Behind the front posts and apron of a wet blasting cabinet, the chamber needs a watertight front. The panel with window and glove ports fills the middle and must stay free from behind.
- Datum: the middle of the lower edge, where the hopper's front joins.
- Side walls' inner faces at x = ±518; roof at height 1145.
- The front panel is 870 mm wide. Its bottom flange points into the chamber, ends at this part's outer face, and has its top at height 173.
- Upright liner plates stand behind the panel's edges, with their outer faces at x = ±435. They end at height 739, where the panel leans back through this part into the chamber.
- From there to the roof, 2 mm cheeks close the sides between panel and this part. They are welded to its inner face at x = ±435 to ±437.
- The posts' lips touch the outer face at x = ±435 to ±438.
- A floor ledge is welded inside at height 72, and a holster for a rinse gun at x = -470, height 363.
- The blast gun's bracket, 60 mm high and 10 mm thick, is welded inside to the left upright and the left wall, with its middle at height 525.
- Slurry with glass beads wets the inside.
- Fifty are needed a year.

The chamber's front is needed only round the panel: below it and at both sides. I cut that as one U from 2 mm 304 sheet, 1036 mm wide and 1145 high. Three separate strips would need two more watertight welds, just at the lower corners where slurry runs down.

The opening is 870 mm wide and open at the top. Its sides meet the liner plates' outer faces, and above these the cheeks are welded on along its edges. The 83 mm uprights cover the space behind the posts. Each upright also backs onto a post's lip, which stiffens it, and the left one is wide enough for the holster.

The opening's lower edge lies at 173 mm, level with the top of the panel's flange. Slurry that lands on the flange therefore runs over the edge into the hopper. A higher edge would hold a puddle with beads in it.

The piece stays flat, so laser cutting finishes it. Stainless is needed because beads would wear paint off the wetted side.

CAD program (FreeCAD, mm):

```python
"""Front frame, drawn lying flat: y is the height over the lower edge, and z = 0 the inner face."""

import FreeCAD as App
import Part
from FreeCAD import Vector

SHEET = 2  # thickness of this part, the side walls, the roof and the panel's flange
HALF = 550  # half the width and depth over the posts
POST = 115
LIP = 30  # the walls stand this far behind the posts' faces
BAY = HALF - POST
SHELL = HALF - LIP
ROOM = SHELL - SHEET
TOP = 2000
CEILING = TOP - SHEET
HOPPER_TOP = 853
WALL_H = CEILING - HOPPER_TOP
APRON_TOP = 1024

frame = Part.makeBox(2 * ROOM, WALL_H, SHEET, Vector(-ROOM, 0, 0))
opening = Part.makeBox(2 * BAY, WALL_H, SHEET, Vector(-BAY, APRON_TOP + SHEET - HOPPER_TOP, 0))

result = frame.cut(opening)
Part.show(result)
```
